The driven end of a small steel screw needs a radial bearing in a plastic gear housing.

- Shaft: stainless steel, 1.96 mm, up to 195 rpm, free to move along its axis.
- Housing: acetal, bore 3.4 mm, 1.8 mm deep, with a 45° mouth. The bearing goes in from the gear side and ends flush with the floor there, where a thrust washer rubs.
- On the far side the screw's 2.7 mm thread ends 0.25 mm away.
- Radial load: about 0.5 N, from the nut's torque.
- It must not turn or creep in the plastic between 5 and 35 °C, with a warm motor nearby.

Grease is applied once, at assembly. 200,000 a year.

At 0.5 N and 195 rpm almost any bearing material would last, so size and grip decide. Phosphor bronze runs well on greased stainless steel, and its reamed bore keeps its size better than a moulded one.

The bore is 2.0 mm, giving the 1.96 mm journal 0.04 mm of play and letting it float lengthwise. The length is the full 1.8 mm of the seat, so the inner face lies flush for the washer and the other stays clear of the thread.

Acetal relaxes under a press fit, so grip doesn't rest on tightness alone. The seat is turned to 3.44 mm, 0.04 mm over the housing's bore, and carries a straight knurl that bites into the plastic and stops it turning. Seat and bore are made in one chucking, so they are concentric. Chamfers of 0.2 mm start the bush in its seat and the shaft in the bore.

The model, in build123d:

```python
"""Drive bush. Its seat has a straight knurl that bites the frame; it is drawn at the turned size"""

from build123d import *

BUSH_D, BUSH_BORE, BUSH_L, BUSH_GRIP, BUSH_CHAMFER = 3.4, 2.0, 1.8, 0.04, 0.2


def ring(outer, bore, length, start=0):
    with BuildPart() as part:
        with BuildSketch(Plane.XY.offset(start)):
            Circle(outer / 2)
            Circle(bore / 2, mode=Mode.SUBTRACT)
        extrude(amount=length)
    return part.part


with BuildPart() as bush:
    add(ring(BUSH_D + BUSH_GRIP, BUSH_BORE, BUSH_L))
    chamfer(bush.edges().filter_by(GeomType.CIRCLE), BUSH_CHAMFER)

result = bush.part
```
